The lower edge of a humanoid's front chest cover is too soft, and needs a stiffener behind it. The cover is 3 mm aluminium, held at its sides 166 mm apart, with only a 12 mm strip below its panels. Along that strip it has four holes for M2.5 screws, 36 and 72 mm each side of the middle and 4 mm above the edge. The side plates behind it are 160 mm apart inside, and a battery starts 29 mm above the edge. A hand pushing with 100 N in the middle should move the edge by less than 2 mm. One goes into each robot, 20 a year.

The cover's own strip, 12 × 3 mm, would give about 5 mm under 100 N. A bar of 8 × 6 mm has 144 mm⁴ against the strip's 27, and alone brings that down to roughly 1 mm over the 166 mm span.

The stress is then 100 × 166 / 4 over 48 mm³, or 86 MPa. Plain 6061-T6 flat bar stands that, so there is nothing to mill: I saw it to 158 mm, which leaves 1 mm to each side plate, then drill and tap four M2.5 holes in a jig.

The threads go right through the 6 mm. An 8 mm screw through the 3 mm cover has 5 mm of thread and doesn't come out at the back. At 8 mm high the bar stays well below the battery.

The model, in build123d:

```python
"""Chest sill. Origin: the middle of the robot's waist pitch axis, z up and y to the back; the cover's lower edge is at z = 47, its inner face at y = -87."""

import math
from collections import namedtuple
from build123d import *

PITCH = {2: 0.4, 2.5: 0.45, 3: 0.5, 4: 0.7, 5: 0.8, 6: 1, 8: 1.25, 10: 1.5}
ADD = Mode.ADD
CUT = Mode.SUBTRACT
UP = (0, 0, 1)
OUT = (1, 0, 0)
BACK = (0, 1, 0)
FRONT = (0, -1, 0)
Bolts = namedtuple("Bolts", "spots m grip length head")  # spots lie on the joint face, z toward the heads


def at(point, way, x=None):
    """A frame at a point whose z axis points that way."""
    return Location(Plane(point, x_dir=x or (BACK if abs(way[0]) > 0.9 else OUT), z_dir=way))


def sketched(arcs):
    """A closed sketch from its corners' arcs (start, middle, end), joined by lines."""
    with BuildSketch() as sketch:
        with BuildLine():
            for (a, m, b), (c, _, _) in zip(arcs, arcs[1:] + arcs[:1]):
                if (a - b).length > 1e-6:
                    ThreePointArc(a, m, b)
                if (b - c).length > 1e-6:
                    Line(b, c)
        make_face()
    return sketch.sketch


def outline(*corners):
    """A sketch through corners (u, v) or (u, v, fillet radius)."""
    points, arcs = [Vector(*c[:2]) for c in corners], []
    for k, corner in enumerate(corners):
        p, r = points[k], corner[2] if len(corner) > 2 else 0
        a, b = (points[k - 1] - p).normalized(), (points[(k + 1) % len(points)] - p).normalized()
        half = math.acos(max(-1, min(1, a.dot(b)))) / 2
        run = r / math.tan(half)
        arcs.append((p + a * run, p + (a + b).normalized() * (r / math.sin(half) - r) if r else p, p + b * run))
    return sketched(arcs)


def box(u0, u1, v0, v1, r=0):
    return outline((u0, v0, r), (u1, v0, r), (u1, v1, r), (u0, v1, r))


def slab(axis, sketch, a, b, mode=ADD, edge=(0, 0)):
    """Extrudes a sketch from a to b along x (u, v = y, z), y (x, z) or z (x, y); edge chamfers the rims at a and b."""
    plane = {"x": Plane.YZ.offset(a), "y": Plane.XZ.offset(-a), "z": Plane.XY.offset(a)}[axis]
    way = Vector({"x": OUT, "y": BACK, "z": UP}[axis]) * (1 if b > a else -1)
    with BuildPart() as prism:
        extrude(plane * sketch, abs(b - a), dir=way)
        for end, size in zip((0, -1), edge):
            if size:
                chamfer(prism.faces().filter_by(Axis((0, 0, 0), way)).sort_by(Axis((0, 0, 0), way))[end].edges(), size)
    add(prism.part, mode=mode)


def turn(profile, frames=(Location(),), mode=ADD):
    """Revolves a profile of (radius, z) or (radius, z, fillet) about the z axis of each frame."""
    with BuildPart() as round_body:
        revolve(Plane.XZ * outline(*profile), Axis.Z)
    add([frame * round_body.part for frame in frames], mode=mode)


def bore(frames, d, a, b, mode=CUT):
    turn([(0, a), (d / 2, a), (d / 2, b), (0, b)], frames, mode)


def tapped(bolts, through=None):
    """Tapped holes: through that thickness, or blind with room under the screw and the tap."""
    r, pitch = bolts.m / 2, PITCH[bolts.m]
    if through:
        return bore(bolts.spots, bolts.m, 0, -through)
    depth, core = bolts.length - bolts.grip + 1.5 * pitch, r - pitch / 2
    turn([(0, 0), (r, 0), (r, -depth), (core, -depth), (core, -depth - 2 * pitch), (0, -depth - 2 * pitch - 0.6 * core)], bolts.spots, CUT)


SIDE_X = 80
COVER_Y = {-1: -87, 1: 122}  # inner faces of the front and back covers: room for three and for five nested layers of 18650 cells
COVER_LOW = 47
SILL_T, SILL_H = 6, 8  # the bar that stiffens the front cover's lower edge
SILL_BOLTS = Bolts([at((side * x, COVER_Y[-1], COVER_LOW + SILL_H / 2), FRONT) for side in (1, -1) for x in (36, 72)], 2.5, 3, 8, "button")

with BuildPart() as sill:
    slab("x", box(COVER_Y[-1], COVER_Y[-1] + SILL_T, COVER_LOW, COVER_LOW + SILL_H), 1 - SIDE_X, SIDE_X - 1)
    tapped(SILL_BOLTS, SILL_T)

result = sill.part
```
